A 25 kg spraying drone lands on two of these, 506 mm apart. Measured from the skid's middle, two legs meet it at ±75 mm in split joints with a 20 mm round bore, each reaching 22 mm to either side and crossed by an M3 bolt. Outside the joints, from 98 mm outward, foam sleeves with an 18.5 mm bore touch the ground; soft soil asks for at least 130 mm of foam at each end. A hard landing puts 370 N on each end, spread along the foam. The craft's centre of mass is 360 mm up when empty, and it must stand on a 20° slope. Mud, wet crops and farm chemicals are normal. The yearly need is 2,000.

A straight tube does all of this. I saw it from 20 × 1 mm 6061-T6, cross-drill it and anodise it against wet soil and chemicals.

The joints fix the outside diameter, so the wall carries the strength. In a hard landing 370 N acts at the foam's middle, 78 mm beyond the joint. That is 29 N m on a section modulus of 270 mm³, or 107 MPa, against a yield of about 240 MPa. A stone under the very end would raise it to about 210 MPa, which leaves little in hand.

The length is 500 mm. From 98 mm outward that gives each sleeve 152 mm of tube, and fore and aft the craft could lean over 30° before it tips. The two 3.2 mm bolt holes run across the skid, near the neutral axis of its bending, where they cost little strength.

The part in CadQuery (millimetres):

```python
"""Skid."""

import cadquery as cq

SKID_HALF = 250
LEG_Y = 75
LEG_D = 20
LEG_WALL = 1

skid = (
    cq.Workplane("XZ")
    .circle(LEG_D / 2)
    .circle(LEG_D / 2 - LEG_WALL)
    .extrude(SKID_HALF, both=True)
)

SKID_HOLES = (
    cq.Workplane("YZ")
    .pushPoints([(s * LEG_Y, 0) for s in (1, -1)])
    .circle(3.2 / 2)
    .extrude(LEG_D / 2 + 1, both=True)
)

result = skid.cut(SKID_HOLES)
```
